Six of these small gears run in each two-stage reducer, which comes to 1,200,000 a year.

- Each meshes with a 10-tooth sun inside and a fixed 38-tooth ring outside: module 0.12, 20° pressure angle, centre 1.5 mm from the sun's axis.
- The sun's teeth have a profile shift of 0.35 and lie between radii of 0.48 and 0.75 mm; the ring's have a shift of 0.8, outward, and lie between 2.26 and 2.52 mm. Both are thinned by 0.016 mm.
- It turns on a carrier's pin, 0.6 mm in diameter and 1.65 mm long, with a 0.1 mm fillet at its root.
- The carrier's face and the next wall are 1.8 mm apart. The sun's teeth run from 0.4 to 1.8 mm off the carrier's face.
- Mating materials are acetal, brass and zinc.
- Tooth load is about 0.4 N at most; speed on the pin is up to 2,550 rpm.
- It enters the ring carrier side first; the sun then comes in unseen from the other side, with a twist.
- Greased once, for life.

Nylon runs quietly and wears little against acetal, brass and zinc, so one planet serves both stages. A gear of this size in such numbers can only sensibly be moulded.

The tooth count follows from its neighbours: (38 - 10)/2 = 14. The teeth are thinned by 0.016 mm to leave the mesh some room. They are 1.2 mm wide, and bevelled at the end where the sun comes in.

The hard part is the gate. On a gear about 2 mm across, any stub on a running face would make it tilt. So the planet rides on two pads, 0.5 mm high, and the gate sits on the floor between them, below the running faces.

Pads and teeth make 1.7 mm in the 1.8 mm gap. The bore is 0.63 mm, giving 0.03 mm of play on the pin, and its 0.1 mm countersink clears the pin's root fillet. Teeth and bore come from the same mould half, so they run true.

The part in build123d (millimetres):

```python
"""Planet. Its pads, on z = 0, lie toward its carrier."""

import math
from build123d import *

FINE_LEAD_IN = 0.1  # where a wall or a guide has no room for more
MODULE = 0.12
PLANET = (14, 0.2, 0.71, 0.98)
THINNING = 0.016  # of every tooth; with 0.04 at the tips, each mesh has 0.035 of radial room
FACE_W = 1.2
TOOTH_LEAD_IN = 0.2
AXLE_D = 0.6
AXLE_PLAY = 0.03
PAD_D, PAD_H, PAD_GAP = 1.4, 0.5, 0.5  # a planet rides on two pads, and its gate lies sunk between them, deeper than its vestige stands
PLANET_W = FACE_W + PAD_H


def polar(radius, angle):
    return radius * math.cos(angle), radius * math.sin(angle)


def involute(teeth, shift, inner, outer, thinning=THINNING, turn=0):
    """A 20 degree involute outline between two radii, with a tooth at the angle turn."""
    pressure = math.radians(20)
    pitch_r = MODULE * teeth / 2
    base_r = pitch_r * math.cos(pressure)
    thickness = MODULE * (math.pi / 2 + 2 * shift * math.tan(pressure)) - thinning

    def half(radius):
        angle = math.acos(min(base_r / radius, 1))
        return thickness / (2 * pitch_r) + math.tan(pressure) - pressure - math.tan(angle) + angle

    start = max(inner, base_r)
    flank = (start, (start + outer) / 2, outer)
    step = 2 * math.pi / teeth
    with BuildSketch() as outline:
        with BuildLine():
            for k in range(teeth):
                at = math.radians(turn) + k * step
                for side in (-1, 1):
                    ThreePointArc(*[polar(r, at + side * half(r)) for r in flank])
                    if inner < start:
                        Line(polar(inner, at + side * half(start)), polar(start, at + side * half(start)))
                ThreePointArc(polar(outer, at - half(outer)), polar(outer, at), polar(outer, at + half(outer)))
                ThreePointArc(polar(inner, at + half(start)), polar(inner, at + step / 2), polar(inner, at + step - half(start)))
        make_face()
    return outline.sketch


def gear(form, length):
    """Teeth from z = 0 upward. Their upper ends are bevelled, so that they slide into mesh."""
    outer = form[3]
    with BuildPart() as teeth:
        extrude(involute(*form), length, dir=(0, 0, 1))
        with BuildSketch(Plane.XZ):
            Polygon((outer - TOOTH_LEAD_IN, length), (outer + TOOTH_LEAD_IN, length - 2 * TOOTH_LEAD_IN), (outer + TOOTH_LEAD_IN, length), align=None)
        revolve(axis=Axis.Z, mode=Mode.SUBTRACT)
    return teeth.part


bore_r = (AXLE_D + AXLE_PLAY) / 2
with BuildPart() as planet:
    with BuildSketch():
        Circle(PAD_D / 2)
        Rectangle(2 * PAD_D, PAD_GAP, mode=Mode.SUBTRACT)
    extrude(amount=PAD_H)
    with Locations((0, 0, PAD_H)):
        add(gear(PLANET, FACE_W))
    with Locations(Rot(180, 0, 0)):
        CounterSinkHole(bore_r, bore_r + FINE_LEAD_IN, PLANET_W, 90)

result = planet.part
```
